Each shoulder of a robot swings about an upright axis on a spindle that a servo turns from below. This part holds servo and spindle in line. Two a year.

Datum: the swing axis; z = 0 on top of the servo's ears.

- Two ball bearings, 20 x 32 x 7 mm, side by side. The spindle's collar turns above z = 32.9.
- Standard servo: case 40.4 x 20 mm, its middle at x = -10.1, rising to z = 7.5. On it are a 13 mm collar 1.6 mm high and a round gear cover, 10 mm across, at x = -8. Ear holes at x = 14.65 and -34.85, y = ±5.
- The 20 mm horn turns between z = 12.5 and 15.
- The shoulder plate's underside is at z = 21. It has a 38.4 mm hole on the axis and screw holes at (±16.6, ±16.6).
- The arm's overturning moment is 1.4 N m; the servo must see torque only.
- The servo must come out downward with the bearings left in place.

The alignment of three seats decides the process. The body steps in and out, which powder printing in PA12 does without supports. A print isn't round or true enough for bearings, so both bearing seats and the servo's collar seat are bored afterwards in one set-up.

The bearings press into 31.92 mm, from z = 18.5 up to the top at 32.5, 0.4 mm under the spindle's collar. With their middles 7 mm apart they carry 1.4 / 0.007 = 200 N each, about 0.9 MPa on the nylon. The wall round them is 3 mm, in a 38 mm neck that passes the plate's hole.

A 42 mm square flange, 10 mm thick, takes the plate's four tapping screws. Below it, a 58 x 28 mm foot takes the ear screws. The servo's pocket opens downward, and a 13.1 mm seat centres its collar. The horn has a 22 mm chamber, and the gear cover its own relief.

CAD program (FreeCAD, mm):

```python
"""Swing housing. Two 6804 bearings above, the servo below with its collar in a seat that is bored in line with theirs; z = 0 lies on the servo's ears."""

import FreeCAD as App
import Part
from FreeCAD import Vector

SHEET = 4
PILOT = 2.3
LEAD_IN = 0.3  # chamfer at the mouth of the collar's seat
SHOULDER_Z = 733
SERVO_L = 40.4
SERVO_W = 20
EAR_T = 2.5
SERVO_UP = 10
SERVO_MID = -10.1
SERVO_PLAY = 0.3
EAR_HOLES = [(SERVO_MID + x, y) for x in (-24.75, 24.75) for y in (-5, 5)]  # 49.5 x 10
COLLAR_D = 13
COLLAR_Z = 11.6
HORN_D = 20
HORN_Z = 17.5
BRACKET_W = (38, 58)
SWING_BEARING = (20, 32, 7)  # 6804
SWING_SEAT = SWING_BEARING[1] - 0.08  # press fit in nylon
HOUSING_D, HOUSING_TOP, HOUSING_FLANGE, HOUSING_HOLE = 38, 740.5, (42, 10), 16.6
COLLAR_SEAT, COLLAR_SEAT_Z = COLLAR_D + 0.1, (SERVO_UP - EAR_T + SERVO_PLAY, 11)  # centres the servo on the bearings
SWING_HORN_Z = 723
SWING_EAR_Z = SWING_HORN_Z - HORN_Z + EAR_T
UP = Vector(0, 0, 1)


def both(x, heights):
    return [(s * x, z) for s in (-1, 1) for z in heights]


def block(x, length, width, z0, z1, radius):
    """A box centred on (x, 0), with its upright edges rounded."""
    box = Part.makeBox(length, width, z1 - z0, Vector(x - length / 2, -width / 2, z0))
    return box.makeFillet(radius, [e for e in box.Edges if e.BoundBox.ZLength > 1])


def posts(points, d, z0, z1):
    return [Part.makeCylinder(d / 2, z1 - z0, Vector(x, y, z0)) for x, y in points]


def bores(shape, points, d, z0, z1):
    return shape.cut(posts(points, d, z0, z1))


def countersink(shape, mouth, way, d):
    """The lead-in at the mouth of a hole of diameter d, which runs along way."""
    return shape.cut(Part.makeCone(d / 2 + LEAD_IN, d / 2, LEAD_IN, mouth, way))


HOUSING_HOLES = both(HOUSING_HOLE, (-HOUSING_HOLE, HOUSING_HOLE))
SEAT_TOP = HOUSING_TOP - SWING_EAR_Z
SEAT_FLOOR = SEAT_TOP - 2 * SWING_BEARING[2]

flange_top = SHOULDER_Z - SHEET - SWING_EAR_Z
side, thick = HOUSING_FLANGE
housing = block(SERVO_MID, BRACKET_W[1], 28, 0, flange_top - thick + 2, 3)
housing = housing.fuse(block(0, side, side, flange_top - thick, flange_top, 4))
housing = housing.fuse(posts([(0, 0)], HOUSING_D, flange_top, SEAT_TOP)).removeSplitter()
housing = bores(housing, [(0, 0)], SWING_SEAT, SEAT_FLOOR, SEAT_TOP)
housing = housing.makeChamfer(0.4, [e for e in housing.Edges if abs(e.CenterOfMass.z - SEAT_TOP) < 0.01])
housing = bores(housing, [(0, 0)], SWING_BEARING[1] - 3, SEAT_FLOOR - 2, SEAT_FLOOR)
housing = bores(housing, [(0, 0)], HORN_D + 2, COLLAR_SEAT_Z[1], SEAT_FLOOR)
housing = bores(housing, [(0, 0)], COLLAR_SEAT, 0, SEAT_FLOOR)
housing = housing.cut(block(SERVO_MID, SERVO_L + 2 * SERVO_PLAY, SERVO_W + 2 * SERVO_PLAY, 0, COLLAR_SEAT_Z[0], 1))
housing = countersink(housing, Vector(0, 0, COLLAR_SEAT_Z[0]), UP, COLLAR_SEAT)
housing = bores(housing, [(-8, 0)], 11, 0, COLLAR_Z - EAR_T + 0.5)  # the servo's gear cover
housing = bores(housing, EAR_HOLES, PILOT, 0, 9)
housing = bores(housing, HOUSING_HOLES, PILOT, flange_top - thick, flange_top)

result = housing
Part.show(result)
```
